Fixed body of a small robot joint: it holds the motor's stator, both bearings and a circuit board. 1,500 a year. Heights run from the seam with the cover, up positive, in mm.

- Cover: 69 diameter, front flat 32.5 from the axis; four M2 screws on a 45 square, entering 3.2.
- Board on the seam: dowels of 2 at (13.25, 22.95) and (-13.25, -22.95), 3 deep; M2 screws at the mirrored places, entering 4. A socket 15 wide hangs 3.7 at the front.
- Bearings 30 x 7: -21.5 to -14.5 and -11.5 to -4.5. A wave washer, 29.6/24.7, stands on -13.
- Stator: bore 35 with a flat at x = -16.5, from -21.5 to -8.55. Coil ends reach -7.
- Terminal block 26 x 5, round-ended, centred at x = 25, rises to -4; leads inside it need room to x = 19.
- Turning drum, 69 diameter, ends at -8; keep 0.6 clear.
- Bearing loads to 1,200 N; torque 2.5 N m; stator heat 18 W.

Bearings, stator and board all refer to one axis, so tube and floor are one piece of 6061, turned from bar and then milled. Both bearing seats and the stator seat are cut in one chucking. Aluminium also carries the 18 W away.

The tube is 34.94 across, 0.06 under the stator's bore, which leaves a 2.46 mm wall round the 30.02 mm seats. At the flat it is 1.46 mm. The seats are sized for retaining compound. Between them a shoulder 1.5 mm long holds the lower bearing on one side and the washer on the other.

A 37 mm step stops the stator, and an undercut below it lets the stack seat fully. The underside lies at -7.4, giving the drum its 0.6 mm. A recess to -6.6 clears the coil ends by 0.4 mm.

The window's round ends locate the terminal block with 0.1 mm of play, and its inner side is widened for the leads. Lugs in the pocket carry screws and dowels.

The part in FreeCAD (millimetres):

```python
"""Base. z = 0 is the seam; the bearing tube hangs below. Constants ending in _Z count up from the joint's output face, 28.9 under the seam."""

import math
import FreeCAD as App
import Part
from FreeCAD import Vector

BODY_D = 69
HEIGHT = 33.9
ROTOR_H = 20.9
RUNNING_GAP = 0.6  # keeps the drum off the base under the full tilting moment
COVER_H = 5
BASE_Z = ROTOR_H + RUNNING_GAP
SEAM_Z = HEIGHT - COVER_H
FLAT_Y = 32.5  # the connector flat, from the axis
LEDGE_Z = 23.2
EDGE = 0.3  # broken edges and small lead-ins
LEAD_IN = 0.5
SEAM_EDGE = 0.15
SCREW_SQUARE = 45
M2 = (2, 0.4)
MOUTH = 0.2  # chamfer of a tapped hole
BEARING_W = 7
LOWER_BEARING_Z = 7.4
SEAT_D = 30.02  # 30 G7, for retaining compound
SHOULDER_BORE, SHOULDER_L = 26, 1.5
SPACER_Z = LOWER_BEARING_Z + BEARING_W
WASHER_Z = SPACER_Z + SHOULDER_L
STATOR_BORE = 35
STATOR_FLAT = 16.5
SHEET, SHEETS = 0.35, 37
STACK_Z = LOWER_BEARING_Z
STACK_H = SHEET * SHEETS
PLUG_X = 25
BLOCK_L = 26
BLOCK_W = 5
BLOCK_PLAY = 0.1
FLOOR_Z, RECESS_Z, RECESS_D = 23.9, 22.3, 62  # the coils' ends stand in the recess
ROOM_D, FRONT_WALL, CORNER_R = 66, 2, 3
TUBE_PLAY, STACK_STOP_D = 0.06, 37
UNDERCUT, UNDERCUT_W, UNDERCUT_RAMP = 0.2, 0.7, 0.45  # lets the stack reach its shoulder
LUG_R = 2.4
POST_PCD, POST_ANGLE = 53, 60
TAP_DEPTH, TAP_DRILLED = 4.8, 5.5
DOWEL_D = 2
DOWEL_DRILLED = 3.6
LEAD_WAY_X, LEAD_WAY_L, LEAD_WAY_R = 19, 21, 2
SOCKET_OPENING_W, SOCKET_OPENING_H = 15.8, 4.2
DOWN = Vector(0, 0, -1)


def polar(r, degrees):
    return r * math.cos(math.radians(degrees)), r * math.sin(math.radians(degrees))


def mirrored(x, y):
    return [(x, y), (-x, y), (-x, -y), (x, -y)]


SCREWS = mirrored(SCREW_SQUARE / 2, SCREW_SQUARE / 2)
POSTS = mirrored(*polar(POST_PCD / 2, POST_ANGLE))
DOWELS, BOARD_SCREWS = POSTS[0::2], POSTS[1::2]


def tap_drill(thread):
    return thread[0] - thread[1]


def line(start, end):
    return Part.LineSegment(start, end).toShape()


def arc(centre, start, end):
    """The shorter arc between two points."""
    middle = (start - centre) + (end - centre)
    middle.normalize()
    return Part.Arc(start, centre + middle * (start - centre).Length, end).toShape()


def face_of(edges):
    return Part.Face(Part.Wire(Part.sortEdges(edges)[0]))


def base_room():
    """The pocket of the base: round, flat at the front, less its lugs, with corners that a cutter reaches."""
    inner = ROOM_D / 2 - CORNER_R
    reach = LUG_R + CORNER_R
    grow = ROOM_D / 2 / inner
    post = Vector(*POSTS[0], 0)
    along = Vector(*polar(1, POST_ANGLE), 0)
    across = Vector(*polar(1, POST_ANGLE + 90), 0)
    flank = Vector(ROOM_D / 2, SCREW_SQUARE / 2, 0) - post
    flank.normalize()
    below = Vector(flank.y, -flank.x, 0)

    # centres of the corner radii, all in the first quadrant
    h = post.dot(below) + reach
    side = below * h + flank * math.sqrt(inner**2 - h**2)
    back = across * reach + along * math.sqrt(inner**2 - reach**2)
    front_y = FLAT_Y - FRONT_WALL - CORNER_R
    front = Vector((reach - across.y * front_y) / across.x, front_y, 0)

    edges, sides, ends = [], {}, {}
    for sy, corner, touch in ((1, back, back * grow), (-1, front, front + Vector(0, CORNER_R, 0))):
        for sx in (1, -1):
            points = [side * grow, side, side - below * CORNER_R,
                      post + below * LUG_R, post, post + across * LUG_R,
                      corner - across * CORNER_R, corner, touch]
            p = [Vector(sx * v.x, sy * v.y, 0) for v in points]
            edges += [arc(p[1], p[0], p[2]), line(p[2], p[3]), arc(p[4], p[3], p[5]),
                      line(p[5], p[6]), arc(p[7], p[6], p[8])]
            sides[sx, sy], ends[sx, sy] = p[0], p[8]
    axis = Vector(0, 0, 0)
    edges += [arc(axis, sides[1, -1], sides[1, 1]),
              arc(axis, sides[-1, -1], sides[-1, 1]),
              arc(axis, ends[1, 1], ends[-1, 1]),
              line(ends[1, -1], ends[-1, -1])]
    return face_of(edges)


def plug_window():
    """Its round ends locate the terminal block; the leads rise on the block's inner side."""
    r = (BLOCK_W + BLOCK_PLAY) / 2
    tip = (BLOCK_L + BLOCK_PLAY) / 2
    y = LEAD_WAY_L / 2
    x0, x1 = LEAD_WAY_X, LEAD_WAY_X + LEAD_WAY_R
    edges = [line(Vector(x0, LEAD_WAY_R - y, 0), Vector(x0, y - LEAD_WAY_R, 0)),
             line(Vector(PLUG_X + r, -y, 0), Vector(PLUG_X + r, y, 0))]
    for s in (1, -1):
        edges += [arc(Vector(x1, s * (y - LEAD_WAY_R), 0), Vector(x0, s * (y - LEAD_WAY_R), 0), Vector(x1, s * y, 0)),
                  line(Vector(x1, s * y, 0), Vector(PLUG_X - r, s * y, 0)),
                  Part.Arc(Vector(PLUG_X - r, s * y, 0), Vector(PLUG_X, s * tip, 0),
                           Vector(PLUG_X + r, s * y, 0)).toShape()]
    return face_of(edges)


def countersunk(x, y, radius, sink_radius, depth):
    """A hole down from the seam, with a 90 degree countersink."""
    top = Vector(x, y, 0)
    return Part.makeCylinder(radius, depth, top, DOWN).fuse(
        Part.makeCone(sink_radius, radius, sink_radius - radius, top, DOWN))


OPENING_L = 8  # from the body's outline inward, past the wall

under, recess, floor, stop, end = (z - SEAM_Z for z in (BASE_Z, RECESS_Z, FLOOR_Z, STACK_Z + STACK_H, LOWER_BEARING_Z))
tube_r = (STATOR_BORE - TUBE_PLAY) / 2
body_r, seat_r, bore_r = BODY_D / 2, SEAT_D / 2, SHOULDER_BORE / 2

# body and bearing tube, as radius and height
profile = [
    (bore_r, WASHER_Z - SEAM_Z),
    (seat_r, WASHER_Z - SEAM_Z),
    (seat_r, floor - EDGE),
    (seat_r + EDGE, floor),
    (seat_r + EDGE, 0),
    (body_r - SEAM_EDGE, 0),
    (body_r, -SEAM_EDGE),
    (body_r, under + SEAM_EDGE),
    (body_r - SEAM_EDGE, under),
    (RECESS_D / 2, under),
    (RECESS_D / 2, recess),
    (STACK_STOP_D / 2, recess),
    (STACK_STOP_D / 2, stop),
    (tube_r - UNDERCUT, stop),
    (tube_r - UNDERCUT, stop - UNDERCUT_W + UNDERCUT_RAMP),
    (tube_r, stop - UNDERCUT_W),
    (tube_r, end + LEAD_IN),
    (tube_r - LEAD_IN, end),
    (seat_r + EDGE, end),
    (seat_r, end + EDGE),
    (seat_r, end + BEARING_W),
    (bore_r, end + BEARING_W),
]
points = [Vector(r, 0, z) for r, z in profile]
base = Part.Face(Part.makePolygon(points + points[:1])).revolve(Vector(0, 0, 0), Vector(0, 0, 1), 360)
base = base.cut(base_room().extrude(Vector(0, 0, floor)))

flat_x = TUBE_PLAY / 2 - STATOR_FLAT
points = [Vector(x, -STATOR_BORE / 2, z) for x, z in (
    (flat_x, stop),
    (flat_x, end + LEAD_IN),
    (flat_x + LEAD_IN, end),  # leads the stack onto the flat
    (flat_x - STATOR_BORE, end),
    (flat_x - STATOR_BORE, stop),
)]
base = base.cut(Part.Face(Part.makePolygon(points + points[:1])).extrude(Vector(0, STATOR_BORE, 0)))

ledge = LEDGE_Z - SEAM_Z
base = base.cut(Part.makeBox(BODY_D, BODY_D, -ledge, Vector(-BODY_D / 2, -FLAT_Y - BODY_D, ledge)))
base = base.cut(Part.makeBox(SOCKET_OPENING_W, OPENING_L, SOCKET_OPENING_H,
                             Vector(-SOCKET_OPENING_W / 2, -BODY_D / 2, -SOCKET_OPENING_H)))

base = base.cut(plug_window().extrude(Vector(0, 0, under)))
window_rim = [e for e in base.Edges
              if abs(e.CenterOfMass.z - recess) < 1e-3 and e.CenterOfMass.x > STACK_STOP_D / 2]
base = base.makeChamfer(EDGE, window_rim)

for x, y in SCREWS + BOARD_SCREWS:
    base = base.cut(Part.makeCylinder(tap_drill(M2) / 2, TAP_DRILLED, Vector(x, y, 0), DOWN))
    base = base.cut(countersunk(x, y, M2[0] / 2, M2[0] / 2 + MOUTH, TAP_DEPTH))
for x, y in DOWELS:
    base = base.cut(countersunk(x, y, DOWEL_D / 2, DOWEL_D / 2 + EDGE, DOWEL_DRILLED))

result = base.removeSplitter()
Part.show(result)
```
